- Where it works: inside a fixed vertical steel tube in a robot's turning axis. The cable harness runs through and twists ±170° all day.
- Job: keep the braided harness off the steel and its end edges.
- Steel tube: bore 44 mm, 160 mm long; its lower end is the datum.
- Clear way for the harness: at least 33 mm.
- Above the tube, from about 161 mm, a ring with a 58 mm bore turns with the robot. Nothing may touch it.
- It goes in from above, before the harness, and must stay put without glue.
- Temperature: warm from the gearbox around it, up to about 60 °C.
- 300 a year.

The harness rubs here for years, so the surface should be slippery and tough: acetal, turned from tube. A moulding tool would not pay for 300 simple sleeves a year.

The bore is 37 mm, which leaves a wall of 3.35 mm in the steel tube. Most of the outside is 43.7 mm, so that only a bead near the lower end drags on the way in. Only the top 26 mm is 44.09 mm and grips the bore, at first.

The liner stands out 8 mm at each end, so the harness never meets a steel edge. At the top a 54 mm collar rests on the tube and stops it sliding through; it clears the turning ring by 2 mm all round. The mouth there flares to 45 mm.

The lower end has to pass through the tube on its way in, so it can't have a collar. It flares inside its own wall, from 37 to 40 mm.

The grip at the top won't last. From 20 to 60 °C the acetal grows 0.17 mm more than the steel, so the squeeze rises from 0.09 to 0.26 mm. Warm acetal slowly yields to that, and once just over a third is lost the liner is loose when it cools. The collar still keeps it from dropping, but with the grip alone the harness could work it upward until the lower steel edge is bare. So a bead of 44.7 mm runs round the outside, 0.5 mm below the tube's lower end and tapered on its underside. Pressed in, it squeezes through the bore by 0.7 mm, or 1.6%, which acetal springs back from, and opens out beneath. The steel edge has a 1 mm chamfer, so a loose liner can rise 1.15 mm before the bead catches there. That still leaves 6.85 mm standing out below, and to go further the whole ring would have to be squeezed again.

The part in FreeCAD (millimetres):

```python
"""Turn tube liner. z points up, and the steel tube's lower end lies at z = 112."""

import FreeCAD as App
import Part
from FreeCAD import Vector

LEAD_IN = 0.5

DECK_UNDER = 112
DOME_TOP = 269
TURN_TUBE_BORE, TURN_TUBE_TOP = 44, DOME_TOP + 3
BEAD_D, BEAD_TOP = TURN_TUBE_BORE + 0.7, DECK_UNDER - 0.5  # it springs out under the steel tube, and keeps the liner from riding up

bottom, top = DECK_UNDER - 8, TURN_TUBE_TOP + 8
body_r = (TURN_TUBE_BORE - 0.3) / 2
fit_r = (TURN_TUBE_BORE + 0.09) / 2
flange_r = 54 / 2

# (radius, z) lines, from the bottom up
outer = [
    (body_r - LEAD_IN, bottom),
    (body_r, bottom + LEAD_IN),
    (body_r, BEAD_TOP - 4),
    (BEAD_D / 2, BEAD_TOP - 1),
    (BEAD_D / 2, BEAD_TOP),
    (body_r, BEAD_TOP),
    (body_r, TURN_TUBE_TOP - 26),
    (fit_r, TURN_TUBE_TOP - 26),
    (fit_r, TURN_TUBE_TOP),
    (flange_r - LEAD_IN, TURN_TUBE_TOP),
    (flange_r, TURN_TUBE_TOP + LEAD_IN),
    (flange_r, top - LEAD_IN),
    (flange_r - LEAD_IN, top),
]
inner = [
    (40 / 2 + LEAD_IN, bottom),
    (40 / 2, bottom + LEAD_IN),
    (37 / 2, DECK_UNDER),
    (37 / 2, TURN_TUBE_TOP),
    (45 / 2, top - LEAD_IN),
    (45 / 2 + LEAD_IN, top),
]

points = [Vector(r, 0, z) for r, z in outer + inner[::-1]]
profile = Part.Face(Part.makePolygon(points + points[:1]))

result = profile.revolve(Vector(0, 0, 0), Vector(0, 0, 1), 360)
Part.show(result)
```
